We need 800,000 stiff facings a year for a swinging link in a toy robot. The link hangs from a fixed strip and carries a knuckle, on two level lines 7.5 mm apart where only a 0.1 mm cloth bends. One facing goes on each side of the cloth. In every stride the link swings between about 35 and 72 degrees from hanging, 14 times a second, with up to 2 N along it. Measured sideways from the robot's middle, the strip above ends at 24 mm, and the knuckle below runs from 1.5 to 27.5 mm. Between 16.25 and 23.25 mm the knuckle has a crown that rises 1 mm above the lower line. A mirrored link works on the other side of the middle.

The link has to stay flat and keep its two hinge lines parallel, so I make it as wide as its neighbours allow. It is 0.3 mm PET, die-cut, and with the cloth and a second facing it becomes a 0.7 mm panel.

It starts 1.5 mm from the middle, which leaves 3 mm to the mirrored link. The top edge ends at 24 mm with the strip, and the foot widens to 27.5 mm with the knuckle. Both edges stop 0.45 mm short of their hinge lines, so each hinge has 0.9 mm of free cloth once its neighbour does the same.

The knuckle's crown would run into a straight lower edge. A notch from 15.25 to 23.75 mm, 1.5 mm deep, passes it with about 1 mm to spare in height. That still leaves 17.5 mm of hinge at the foot, in two lengths either side of the notch, so the link resists twisting.

The part in CadQuery (millimetres):

```python
"""Upper link, drawn with x outward from the robot's middle and y down from the upper hinge line."""

import cadquery as cq

SKIN = 0.3
HINGE_GAP = 0.45  # from a hinge line to the skins
UPPER_LINK = 7.5
LOBE_IN, STRIP_X, LOBE_OUT = 1.5, 24.0, 27.5
BAR_X = 19.75

BOSS_IN, BOSS_OUT = BAR_X - 4.5, BAR_X + 4

end = UPPER_LINK - HINGE_GAP
notch = [(BOSS_OUT, end), (BOSS_OUT - 1.5, end - 1.5), (BOSS_IN + 1.5, end - 1.5), (BOSS_IN, end)]
corners = [
    (LOBE_IN, HINGE_GAP), (STRIP_X, HINGE_GAP), (STRIP_X, end - 1.5), (LOBE_OUT, end - 0.8),
    (LOBE_OUT, end), *notch, (LOBE_IN, end),
]

result = (
    cq.Workplane("XY")
    .polyline(corners)
    .close()
    .extrude(SKIN)
    .edges(cq.selectors.NearestToPointSelector((STRIP_X, end - 1.5, SKIN / 2)))
    .fillet(1)
    .edges(cq.selectors.NearestToPointSelector((LOBE_OUT, end - 0.8, SKIN / 2)))
    .fillet(0.5)
)
```
